- Closes the end of a bearing bore and carries an angle encoder on the same axis. Datum: the block's end face, on that axis.
- Block: 30 mm square face with a 22 mm bore, and four M3 threads on a 21 mm square, 8 mm deep.
- Inside the bore, a bearing's outer ring lies 2.5 mm below the face. A wave washer on it must be held at a height of 1.5 mm, where it pushes with 60 N.
- A collar on the turning spindle, 16 mm across, stands 5 mm out of the face.
- Encoder: flat base, 56 mm across, with an 11.5 mm centre hole and two M2.5 × 8 screws, 32.5 mm apart, through 3 mm.
- Dry room, slow tilting; 60 needed yearly.

Two neighbours set the depth of this plate. The washer needs 2.5 − 1.5 = 1 mm of spigot in the bore. The collar stands out 5 mm and is wider than the encoder's hole, so the plate is 5.5 mm thick and leaves 0.5 mm between them.

The spigot is 21.9 mm across, which drops into the bore and bears on the washer. An 18 mm hole runs through it all, 1 mm clear of the collar all round.

The encoder's screws lie outside the block's 30 mm face, so the plate is 30 × 42 mm, with 4.75 mm from each screw's centre to the end. Their threads go right through and take 5 mm of screw. The four M3 screws are countersunk, so the encoder sits flat over them. They share only 60 N.

I mill it from 6061. The spigot and hole are cut in one setting, so that they share an axis.

The model, in CadQuery:

```python
"""Encoder mount."""

import cadquery as cq

CLEAR = {2.5: 2.9, 3: 3.4, 4: 4.5}
SUNK_HEAD = 6.72  # ISO 10642 M3
ROLL_BEARING = (10, 22, 6)  # 6900
LIP = 2  # width of the shoulder behind an outer ring
ENCODER_PITCH = 32.5
BLOCK_BOSS = 30
MOUNT_L = 5.5
MOUNT_W, MOUNT_SPIGOT, MOUNT_PITCH = 42, 1, 21
SLEEVE_D = ROLL_BEARING[1] - 0.1

ENCODER_HOLES = [(0, -ENCODER_PITCH / 2), (0, ENCODER_PITCH / 2)]

spigot = cq.Workplane("XY").circle(SLEEVE_D / 2).extrude(-MOUNT_SPIGOT)  # bears on the wave washer

mount = (
    cq.Workplane("XY")
    .rect(BLOCK_BOSS, MOUNT_W)
    .extrude(MOUNT_L)
    .edges("|Z")
    .fillet(6)
    .union(spigot)
    .faces(">Z")
    .workplane(origin=(0, 0, 0))
    .hole(ROLL_BEARING[1] - 2 * LIP)
    .rarray(MOUNT_PITCH, MOUNT_PITCH, 2, 2)
    .cskHole(CLEAR[3], SUNK_HEAD, 90)
    .pushPoints(ENCODER_HOLES)
    .hole(2.5)  # M2.5
)

result = mount
```
